Design the support for a chiller's plate evaporator: 1.4 kg empty, colder than the room's dew point, and wrapped in foam. Its centre hangs 30 mm to one side of the support.

Datum: x 0 is the plane on which the evaporator's two 12 mm shoulders rest, positive away from it; y runs forward from the rear panel's inner face; z is up from the drip pan's floor.

- Evaporator: M5 studs at y 109, z 76.5 and 162.5.
- Pan: M5 studs at x 14, y 39 and 99. Its rim stands 24.5 high along the rear panel.
- Rear panel: 4.5 mm holes at x −22, z 72.5 and x −10, z 213.5, with M4 screws from outside.
- A cable grommet, 20 mm across, sticks through the panel at x −21, z 226.5.
- Lagged hoses cross in front from y 129 on.

The pan may hold leaked water. Quantity: 1,500 a year.

An upright plate with two flanges does this job. The evaporator measures 76 × 190 × 45 mm, so beside its steel it holds at most 0.5 l. Full, it weighs up to 1.9 kg and pulls the plate sideways with 1.9 × 9.81 × 0.030 = 0.6 N·m. That is little, but a plate 218 mm high on a foot alone would sway at the top. So one flange stands on the pan's studs and the other is screwed to the rear panel, low down and near the top.

It is laser-cut and folded from 1.52 mm galvanised steel, which bears a wet pan and needs no tool of its own at 1,500 a year. The rear flange starts 1 mm above the pan's rim, because both lie against the same panel. Two tapped collars give its M4 screws 2.8 mm of thread, so nobody has to hold nuts inside.

The flange's upper corner is notched; without that it would run 2 mm into the cable grommet. The plate's front edge ends at y 123, about 6 mm behind the lagged hoses. Holes of 5.5 mm take the M5 studs.

The part in OpenSCAD (millimetres):

```openscad
// Evaporator bracket, drawn where it stands in the chiller: the brief's datum lies at x 130, y 1.21, z 1.52.

$fn = 96;

T = 1.21;
T_BASE = 1.52;
BEND = 1.5;
K_BASE = BEND + T_BASE;
RIM = 26;
COLLAR = 1.3;
CLEAR_M5 = 5.5;
LAGGING = 8;
X_EVAP = 77;
EVAP_THICK = 45;
Z_EVAP_LOW = 44;
Z_EVAP_HIGH = 198;
Y_EVAP_WATER = 144;
X_BRACKET = X_EVAP + EVAP_THICK + LAGGING;

REAR_BRACKET = [[108, 74], [120, 215]];  // x, z
BRACKET_STUDS = [for (y = [40, 100]) [X_BRACKET + 14, y, 0]];
EVAP_STUDS = [for (z = [Z_EVAP_LOW + 34, Z_EVAP_HIGH - 34]) [X_BRACKET + T_BASE, 110, z]];

x = X_BRACKET + T_BASE;
y1 = Y_EVAP_WATER - 20;
z1 = REAR_BRACKET[1][1] + 5;
eps = 0.01;

// A place on the rear panel, looking out; its x is the product's x and its y is up.
module rear(xz) {
    translate([xz[0], 0, xz[1]]) rotate([90, 0, 0]) children();
}

module block(a, b) {
    translate(a) cube(b - a);
}

// A right-angle bend and its leg, along z, with the sharp outer corner at the origin.
module flange(length, height, t) {
    k = BEND + t;
    linear_extrude(length) {
        intersection() {
            translate([k, k]) difference() {
                circle(k);
                circle(BEND);
            }
            square(k);
        }
        translate([0, k - eps]) square([t, height - k + eps]);
        // runs into the wall
        translate([k - eps, 0]) square([2 * eps, t]);
    }
}

module pierce(d) {
    cylinder(d = d, h = 14, center = true);
}

// An extruded M4 collar on the far face of a sheet, which lies depth under the screw's head.
module collar(depth, t) {
    translate([0, 0, -depth - COLLAR]) cylinder(d = 4 + t, h = COLLAR + eps);
}

difference() {
    union() {
        block([X_BRACKET, T + K_BASE, RIM + 1], [x, y1, z1]);
        block([X_BRACKET, 24, T_BASE + K_BASE], [x, y1, z1]);
        translate([X_BRACKET, 24, T_BASE]) rotate([0, -90, -90])
            flange(y1 - 24, 22, T_BASE);
        translate([x, T, RIM + 1]) rotate([0, 0, 90])
            flange(z1 - RIM - 1, 32, T_BASE);
        for (p = REAR_BRACKET) rear(p) collar(T + T_BASE, T_BASE);
    }
    block([90, 0, z1 - 16], [115.5, 5, z1 + 1]);
    for (p = REAR_BRACKET) rear(p) pierce(4);
    for (p = EVAP_STUDS) translate(p) rotate([0, 90, 0]) pierce(CLEAR_M5);
    for (p = BRACKET_STUDS) translate(p) pierce(CLEAR_M5);
}
```
